- Purpose: take heat out of a steel bowl by boiling refrigerant against its outside wall, in a bench centrifuge with a 120 W compressor.
- Datum: the bowl's axis, and its inside floor as z 0; mm.
- Bowl: 187.6 outside diameter, wall straight from z 5 to z 64. A flange's underside follows at z 69.7.
- Foam surrounds it from radius 100 outward, with upright pockets above the two sockets.
- Inlet socket at (24,96.8), outlet socket at (−36,96.8). Both have a bore of 6.06 and face up; the part ends in them at z −75.
- Both joints are brazed. The part must stay in close contact with the bowl.
- Pressure up to 15 bar; wall temperature down to −10 °C or lower.
- The part slips over the bowl from below.
- Volume: 3,000 a year.

Copper carries heat well, bends cold, and takes both solder and braze, so I bend the whole part from one soft tube of 6 mm with a 0.8 mm wall. There is then no joint inside the foam. At 15 bar the wall sees 1.5 x 4.4 / 1.6 = 4 MPa.

Six turns rise 48 mm, from z 15 to z 63, and cover most of the straight wall. They lay about 3.65 m of tube against it. The coil's centreline radius of 96.83 mm leaves 0.03 mm to the bowl, narrow enough for solder to fill. That is its size once fitted and not enough to slip on, as a drawn bowl and a bent coil each vary by more. So the coil is wound about 0.5 mm smaller in diameter, twisted open by its tails to slip on, and let go to grip the bowl.

The inlet comes up below the first turn. The outlet leaves the top turn on a tangent and drops past all the others. At x −36 it has moved 6.5 mm outside the coil's radius, so a 6 mm tube clears the lower turns by about 0.5 mm. In its bend it passes the next turn closer, 6.06 mm outside and about 1 mm above: √(6.06² + 1²) = 6.14 mm, which leaves only about 0.1 mm. Bent tube can't be held to that, so the two are soldered together there, when the coil is soldered to the bowl, and can't chafe. Both tails bend at 12 mm radius, two tube diameters.

CAD program (build123d, mm):

```python
"""Evaporator. The bowl's axis is z, and its inside floor lies at z = 150 here, so the brief's heights are 150 less."""

from build123d import *

CUT = Mode.SUBTRACT
BOWL_R = 93
BOWL_T = 0.8
LINE_D = 6
COIL_R = BOWL_R + BOWL_T + LINE_D / 2 + 0.03
COIL_IN = (24, COIL_R)
COIL_OUT = (-36, COIL_R)
JOINT_Z = 74
EVAPORATOR = dict(d=LINE_D, wall=0.8, radius=12, lead=[(*COIL_IN, JOINT_Z + 1), (*COIL_IN, 165), (0, COIL_R, 165)],
                  coil=(Axis.Z, 6 * 360, 48, 48), tail=[(*COIL_OUT, 213), (*COIL_OUT, JOINT_Z + 1)])


def coil_points(start, axis, degrees, rise, arcs):
    centre = axis.position
    return [centre + (Vector(start) - centre).rotate(Axis((0, 0, 0), axis.direction), degrees * k / arcs) + axis.direction * (rise * k / arcs) for k in range(arcs + 1)]


def routed(d, wall, radius, lead, coil=None, tail=()):
    """Tube or wire along a route."""
    with BuildPart() as piece:
        with BuildLine():
            FilletPolyline(*lead, radius=radius) if len(lead) > 2 else Line(*lead)
            if coil:
                points, heading = coil_points(lead[-1], *coil), Vector(lead[-1]) - Vector(lead[-2])
                for a, b in zip(points, points[1:]):
                    heading = TangentArc(a, b, tangent=heading) % 1
                FilletPolyline(points[-1], *tail, radius=radius) if len(tail) > 1 else Line(points[-1], *tail)
        with BuildSketch(Plane(lead[0], z_dir=Vector(lead[1]) - Vector(lead[0]))):
            Circle(d / 2)
            if wall:
                Circle(d / 2 - wall, mode=CUT)
        sweep()
    return piece.part


result = routed(**EVAPORATOR)
```
